Ten robots a year need an upper plate to carry computer and laser scanner indoors. From its centre, x forward and y left, it rests on M3 posts at (±44, ±35) and takes M2.5 computer standoffs at (−31.5, ±24.5) and (26.5, ±24.5); a scanner support with M3 screws at (−44, ±20) and pegs at (−44, ±15); two scanner feet with 2.9 mm screws at (26, ±32.4) and pegs at (22.7, 29.6), (29.3, 35.6), (29.3, −29.6) and (22.7, −35.6); and a cable clip at (62.5, −20.5) with a 2.2 mm screw and a 1.6 × 6.1 × 1 mm tongue. All pegs are 2.2 mm thick and 2 mm long, a power bank leans on the rear edge at x = −70, and an M6 toggle switch, its body 13.2 mm wide, 12.2 high and 9.7 deep, hangs below the front left rim, worked from outside, with two wires going up under the computer.

The bank's contact at 70 mm gives a 140 mm disc, 5 mm thick. It is printed in PETG, top face down, so that the switch's seat stands up from the plate and the insert pockets open upward.

Each pair of pegs gets one round hole and one slot pointing at it, so that a printed part locates without jamming. The computer's inserts go in from below: tightening a standoff pulls them against a shoulder instead of out.

The switch seats on a 3 mm wall hanging 16 mm down, with its axis 9 mm below the deck. Two cheeks, 13.6 mm apart, stop the 13.2 mm body from turning when the nut is tightened. A 6 mm hole under the computer passes the two wires with their small plug. The clip's tongue has a groove 2 mm wide. There is a second clip hole at the left, but it has no groove: a clip would stand there on its tongue, 1 mm off the deck. Before that hole is used, it needs the same groove, 2 × 6.5 mm and 1.2 mm deep.

The part in build123d (millimetres):

```python
"""Upper deck."""

import math
from build123d import *

UP = (Align.CENTER, Align.CENTER, Align.MIN)
SIDES = (-1, 1)  # right, left
M3_CLEAR = 3.4
SHORT_INSERT_L = 3
M25_CLEAR = 2.9
SMALL_INSERT_HOLE = 3.5
TAPPER_CLEAR = 2.6
BIG_TAPPER_CLEAR = 3.3
LEAD_IN = 0.4
PRINT_PLAY = 0.4  # across, where a piece goes into a printed one
PEG_D, PEG_L, PEG_SLOT = 2.2, 2, 3.4  # pairs of pegs locate what stands on the upper deck: one in a hole, one in a slot
DECK_D, DECK_T = 140, 5
DECK_POSTS = [(x, s * 35) for x in (44, -44) for s in SIDES]
CLIP_X, CLIP_Y = 62.5, 20.5
STOP_ANGLE, STOP_RADIUS, STOP_DROP = 55, 52.5, 9  # of the face that it seats on, and its axis below the deck
LUG_T, LUG_H, LUG_CHEEK, LUG_REACH = 3, 16, 2, (8, 3)  # the cheeks reach so far along its case, at the deck and at their ends
STOP_WIRE_HOLE, STOP_WIRE_AT = 6, (12, 18)  # under the computer; a ZH plug passes
TOGGLE_HOLE = 6.4
TOGGLE_CASE = (13.2, 12.2, 9.7)
PI_X = -2.5  # its audio jack clears the lidar's right foot by 0.5
PI_HOLES = [(x, s * 24.5) for x in (-29, 29) for s in SIDES]  # Raspberry Pi pattern, 58 x 49, rear pair first
LIDAR_X = -2
FRONT_POSTS = [(28, s * 28) for s in SIDES]
REAR_POSTS = [(-42, s * 20) for s in SIDES]
LIDAR_POSTS = FRONT_POSTS + REAR_POSTS
FOOT_SCREW_Y, FOOT_PEGS = 4.4, [(-3.3, 1.6), (3.3, 7.6)]
BRIDGE_PEGS = [(0, s * 15) for s in SIDES]
BRIDGE_SINK_D, BRIDGE_SINK = 6.5, 2.4  # the heads of its screws lie flush with the deck's underside
CLIP_W = 6.5
CLIP_TONGUE = (1.6, 1)


def polar(radius, angle):
    return radius * math.cos(math.radians(angle)), radius * math.sin(math.radians(angle))


def rod(d, z0, z1, *at, mode=Mode.ADD):
    """Upright cylinders from z0 to z1 in the part that is being built."""
    with Locations(*[(x, y, z0) for x, y in at or [(0, 0)]]):
        Cylinder(d / 2, z1 - z0, align=UP, mode=mode)


def block(size, *at, mode=Mode.ADD):
    """Boxes that stand on the given points, in the part that is being built."""
    with Locations(*at):
        Box(*size, align=UP, mode=mode)


POST_PLACES = [(LIDAR_X + x, y) for x, y in LIDAR_POSTS]
FOOT_SCREWS = [(LIDAR_X + x, y + s * FOOT_SCREW_Y) for s, (x, y) in zip(SIDES, FRONT_POSTS)]
BRIDGE_X = LIDAR_X + REAR_POSTS[0][0]
BRIDGE_SCREWS = POST_PLACES[2:]
PEG_PAIRS = [*[[(x + s * u, y + s * v) for u, v in FOOT_PEGS] for s, (x, y) in zip(SIDES, POST_PLACES)], [(BRIDGE_X + x, y) for x, y in BRIDGE_PEGS]]
COMPUTER_HOLES = [(PI_X + x, y) for x, y in PI_HOLES]


def peg_holes(top, *pairs):
    """Sinks a hole and a slot for each pair of pegs into the part that is being built; the slot points at the hole."""
    with BuildSketch(Plane.XY.offset(top), mode=Mode.PRIVATE) as holes:
        for (ax, ay), (bx, by) in pairs:
            with Locations((ax, ay)):
                Circle((PEG_D + PRINT_PLAY) / 2)
            with Locations((bx, by)):
                SlotOverall(PEG_SLOT, PEG_D + PRINT_PLAY, rotation=math.degrees(math.atan2(by - ay, bx - ax)))
    extrude(holes.sketch, PEG_L + 0.4, dir=(0, 0, -1), mode=Mode.SUBTRACT)


def stop_lug():
    """Hangs from z = 0; x points outward from the face that the switch seats on. Its cheeks keep the switch from turning."""
    inside = TOGGLE_CASE[0] + PRINT_PLAY
    with BuildPart() as lug:
        with BuildSketch(Plane.XZ):
            Polygon((LUG_T, 0), (-LUG_REACH[0], 0), (-LUG_REACH[1], -LUG_H), (LUG_T, -LUG_H), align=None)
        extrude(amount=inside / 2 + LUG_CHEEK, both=True)
        block((LUG_REACH[0], inside, LUG_H), (-LUG_REACH[0] / 2, 0, -LUG_H), mode=Mode.SUBTRACT)
        with Locations(Location((0, 0, -STOP_DROP), (0, -90, 0))):
            CounterSinkHole(TOGGLE_HOLE / 2, TOGGLE_HOLE / 2 + LEAD_IN, LUG_T, 90)
    return lug.part


with BuildPart() as deck:
    Cylinder(DECK_D / 2, DECK_T, align=UP)
    with Locations(STOP_WIRE_AT):
        Hole(STOP_WIRE_HOLE / 2)
    chamfer(deck.edges().filter_by(GeomType.CIRCLE), LEAD_IN)
    with Locations(*DECK_POSTS, *BRIDGE_SCREWS):
        Hole(M3_CLEAR / 2)
    with Locations(*COMPUTER_HOLES):
        Hole(M25_CLEAR / 2)
    rod(SMALL_INSERT_HOLE, 0, SHORT_INSERT_L, *COMPUTER_HOLES, mode=Mode.SUBTRACT)
    with Locations(*FOOT_SCREWS):
        Hole(BIG_TAPPER_CLEAR / 2)
    rod(BRIDGE_SINK_D, 0, BRIDGE_SINK, *BRIDGE_SCREWS, mode=Mode.SUBTRACT)
    peg_holes(DECK_T, *PEG_PAIRS)
    with Locations(*[(CLIP_X, s * CLIP_Y) for s in SIDES]):
        Hole(TAPPER_CLEAR / 2)
    groove = CLIP_TONGUE[1] + 0.2
    block((CLIP_TONGUE[0] + PRINT_PLAY, CLIP_W, groove), (CLIP_X, -CLIP_Y, DECK_T - groove), mode=Mode.SUBTRACT)
    with Locations(Location((*polar(STOP_RADIUS, STOP_ANGLE), 0), (0, 0, STOP_ANGLE))):
        add(stop_lug())

result = deck.part
```
